A sliding cam works the balls of a robot tool changer. Depths run back from the boss face, with the cam forward (locked); it then moves 10 mm back.

- Guide: 30 mm bore, floor at 22.8. Nothing may stand ahead of the boss face.
- Balls: 10 mm, centres at 10.5 deep.
- Lock balls at 0°, 90°, 180° and 270°: centre radius 16.5 or less when unlocked, 19.08 on a seated tool, with travel in hand.
- Release balls on the diagonals: 16.5 locked, 19.2 unlocked.
- Drive: 442 N of air plus about 22 N of spring. The tool must pull up tight, and stay on with the spring alone while a ball presses inward with 1,468 N.
- Rod: 13.95 mm, end at 10.5 deep, tapped M5; a 2 mm pin stands 2 mm proud at radius 4.8, 90°.
- Fixed anti-turn dowel: 2.5 mm, radius 10.3, 315°, tip at 11.2.
- 1,500 a year.

Two demands pull against each other: a strong pull wants a shallow wedge, and safety without air wants no slope at all. Each lock groove therefore has both. A 6° wedge turns 464 N into 464 / tan 6° = 4,400 N of outward push before friction. Next to it lies a level land at radius 13.95, where the 1,468 N has no component that could drive the cam back. A 55° ramp leads up to the land.

The grooves are 12 mm round for 10 mm balls, which spreads the contact. Four grooves on the diagonals face the other way and rise at 45° and then 20° to push the release balls out.

The cam is 12.5 mm thick, so it stops 0.3 mm short of the bore's floor when back. A 29.96 mm skirt takes the side load. A socket centres it on the rod, and a keyway runs over the dowel.

It is turned and milled from 16MnCr5, case hardened, ground on skirt, socket and wedges, and nickel plated.

The model, in FreeCAD:

```python
"""Cam. Going forward, its front grooves wedge the lock balls out; going back, its rear grooves drive the release balls out, which push the tool off."""

import FreeCAD as App
import Part
from FreeCAD import Vector
from math import cos, radians, sin, tan

EDGE = 0.2
LEAD_IN = 0.3
ROOT_R = 0.5  # inside corners of hardened pieces
CAGE_BORE_D = 30
LOCK_BALL_ANGLES = (0, 90, 180, 270)
RELEASE_BALL_ANGLES = (45, 135, 225, 315)
CAM_T = 12.5
CAM_D = 28.6
CAM_SKIRT_D = 29.96  # runs in the boss's bore, hard on hard, and takes the balls' side load
CAM_SKIRT_DEPTH = 5
CAM_RECESS_D = 12
CAM_RECESS_DEPTH = 6.5
CAM_HOLE_D = 5.5
CAM_SOCKET_D = 14
CAM_SOCKET_DEPTH = 2
CAM_SLOT_W = 10
CAM_SLOT_R = 2.5
CAM_SLOT_IN = 8.4
CAM_SLOT_WALL = 0.8  # where the slot's floor starts to slope
RAMP_ANGLE = 55  # throws the lock balls out
GROOVE_D = 12  # the balls run in round grooves, which keep them under 3,500 MPa at 1,468 N on one ball
GROOVE_IN = 11.3  # where a lock groove starts in its slot's floor
LOCK_BLEND = 2  # rounds the ramp into the land
HOLD_RADIUS = 13.95  # level land: a pull on the tool cannot drive the cam back past it
HOLD_DEPTHS = (5.95, 7.2)
WEDGE_ANGLE = 6  # pulls the tool in with 2,250 N at 0.55 MPa and 2,450 N at 0.6 before the seals' drag, greased to a friction of 0.08
RELEASE_RADII = (14.2, 13.2, 11.5)  # top, knee and floor of the four rear grooves
RELEASE_DEPTH = 1
RELEASE_ANGLES = (20, 45)  # the flatter ramp pushes the tool off
RELEASE_BLEND = 3
RAMP_SLOPE, WEDGE_SLOPE = tan(radians(RAMP_ANGLE)), tan(radians(WEDGE_ANGLE))
RAMP_END = HOLD_DEPTHS[0] - LOCK_BLEND * tan(radians(RAMP_ANGLE / 2))
RELEASE_KNEE = RELEASE_DEPTH + (RELEASE_RADII[0] - RELEASE_RADII[1]) / tan(radians(RELEASE_ANGLES[0]))
SLOT_TRACK = [(CAM_SLOT_IN, 0), (CAM_SLOT_IN, CAM_SLOT_WALL), (CAGE_BORE_D / 2, CAM_SLOT_WALL + (CAGE_BORE_D / 2 - CAM_SLOT_IN) / RAMP_SLOPE)]
LOCK_TRACK = [
    (GROOVE_IN, 0),
    (GROOVE_IN, RAMP_END - (HOLD_RADIUS - GROOVE_IN) / RAMP_SLOPE),
    (HOLD_RADIUS, RAMP_END),
    (HOLD_RADIUS, HOLD_DEPTHS[1]),
    (HOLD_RADIUS + (CAM_T - HOLD_DEPTHS[1]) * WEDGE_SLOPE, CAM_T),
]
RELEASE_TRACK = [
    (RELEASE_RADII[2], CAM_T),
    (RELEASE_RADII[2], RELEASE_KNEE + (RELEASE_RADII[1] - RELEASE_RADII[2]) / tan(radians(RELEASE_ANGLES[1]))),
    (RELEASE_RADII[1], RELEASE_KNEE),
    (RELEASE_RADII[0], RELEASE_DEPTH),
    (RELEASE_RADII[0], 0),
]
KEY_ANGLE = RELEASE_BALL_ANGLES[3]
KEYWAY_W = 2.7
KEYWAY_RADII = (10.1, 11)  # centres of its round ends
KEYWAY_DEPTH = 11.6  # from the cam's rear
ROD_PIN_PLACE = (4.8, 90)  # radius and angle
CAM_PIN_HOLE = (2.15, 2.3)
AXIS = Vector(0, 0, 1)


def polar(radius, angle, z=0):
    return Vector(radius * cos(radians(angle)), radius * sin(radians(angle)), z)


def rounded_wire(points, rounds):
    """A wire through the points; rounds maps a corner's index to its fillet radius."""
    edges, start = [], points[0]
    for k in range(1, len(points)):
        corner = points[k]
        if k in rounds:
            radius = rounds[k]
            back = (points[k - 1] - corner).normalize()
            ahead = (points[k + 1] - corner).normalize()
            half = back.getAngle(ahead) / 2
            first = corner + back * (radius / tan(half))
            last = corner + ahead * (radius / tan(half))
            middle = corner + (back + ahead).normalize() * (radius / sin(half) - radius)
            edges.append(Part.LineSegment(start, first).toShape())
            edges.append(Part.Arc(first, middle, last).toShape())
            start = last
        else:
            edges.append(Part.LineSegment(start, corner).toShape())
            start = corner
    return Part.Wire(edges)


def cam_slot():
    """The room of one slot, open toward +x."""
    profiles = []
    for radius, depth in SLOT_TRACK:
        outer, side = radius + CAM_SLOT_W, CAM_SLOT_W / 2
        corners = [(outer, -side), (radius, -side), (radius, side), (outer, side), (outer, -side)]
        profiles.append(rounded_wire([Vector(x, y, -depth) for x, y in corners], {1: CAM_SLOT_R, 2: CAM_SLOT_R}))
    return Part.makeLoft(profiles, True, True).removeSplitter()


def blended(track, blend):
    """A track with its corners rounded, lying toward +x."""
    points = [Vector(radius, 0, -depth) for radius, depth in track]
    return rounded_wire(points, {k: blend for k in range(1, len(points) - 1)})


def ball_groove(track, blend):
    """The room of one groove: a level circle, carried along the track."""
    path, (radius, depth) = blended(track, blend), track[0]
    circle = Part.Wire([Part.makeCircle(GROOVE_D / 2, Vector(radius + GROOVE_D / 2, 0, -depth), AXIS)])
    groove = Part.BRepOffsetAPI.MakePipeShell(path)
    groove.setTrihedronMode(Vector(radius, 0, -depth), AXIS)
    groove.add(circle)
    groove.build()
    groove.makeSolid()
    return groove.shape()


def around(shape, angles):
    """Copies of a shape, turned about the cam's axis."""
    return [shape.rotated(Vector(0, 0, 0), AXIS, a) for a in angles]


top, skirt, recess, socket = CAM_D / 2, CAM_SKIRT_D / 2, CAM_RECESS_D / 2, CAM_SOCKET_D / 2
section = [
    (recess + EDGE, 0), (top - EDGE, 0), (top, -EDGE), (top, -CAM_SKIRT_DEPTH), (skirt, top - skirt - CAM_SKIRT_DEPTH),
    (skirt, LEAD_IN - CAM_T), (skirt - LEAD_IN, -CAM_T), (socket + LEAD_IN, -CAM_T), (socket, LEAD_IN - CAM_T),
    (socket, CAM_SOCKET_DEPTH - CAM_T), (CAM_HOLE_D / 2, CAM_SOCKET_DEPTH - CAM_T), (CAM_HOLE_D / 2, -CAM_RECESS_DEPTH),
    (recess, -CAM_RECESS_DEPTH), (recess, -EDGE),
]
slot, lock_groove, release_groove = cam_slot(), ball_groove(LOCK_TRACK, LOCK_BLEND), ball_groove(RELEASE_TRACK, RELEASE_BLEND)

outline = rounded_wire(
    [Vector(radius, 0, z) for radius, z in section + section[:1]],
    {section.index((recess, -CAM_RECESS_DEPTH)): ROOT_R},
)
cam = Part.Face(outline).revolve(Vector(0, 0, 0), AXIS, 360)
cam = cam.cut(around(slot, LOCK_BALL_ANGLES))
cam = cam.cut(around(lock_groove, LOCK_BALL_ANGLES))
cam = cam.cut(around(release_groove, RELEASE_BALL_ANGLES))

# keyway, with a lead-in at its inner end
inner, outer, half_w = KEYWAY_RADII[0], KEYWAY_RADII[1], KEYWAY_W / 2
keyway = Part.Wire([
    Part.LineSegment(Vector(inner, -half_w, -CAM_T), Vector(outer, -half_w, -CAM_T)).toShape(),
    Part.Arc(Vector(outer, -half_w, -CAM_T), Vector(outer + half_w, 0, -CAM_T), Vector(outer, half_w, -CAM_T)).toShape(),
    Part.LineSegment(Vector(outer, half_w, -CAM_T), Vector(inner, half_w, -CAM_T)).toShape(),
    Part.Arc(Vector(inner, half_w, -CAM_T), Vector(inner - half_w, 0, -CAM_T), Vector(inner, -half_w, -CAM_T)).toShape(),
])
keyway = Part.Face(keyway).extrude(Vector(0, 0, KEYWAY_DEPTH))
cam = cam.cut(keyway.rotated(Vector(0, 0, 0), AXIS, KEY_ANGLE))
cam = cam.cut(Part.makeCone(half_w + LEAD_IN, 0, half_w + LEAD_IN, polar(inner, KEY_ANGLE, -CAM_T)))

# rod pin's hole, from the socket's floor
pin_place = polar(*ROD_PIN_PLACE, CAM_SOCKET_DEPTH - CAM_T)
pin_r, pin_depth = CAM_PIN_HOLE[0] / 2, CAM_PIN_HOLE[1]
cam = cam.cut(Part.makeCylinder(pin_r, pin_depth, pin_place))
cam = cam.cut(Part.makeCone(pin_r + EDGE, pin_r, EDGE, pin_place))

result = cam
Part.show(result)
```
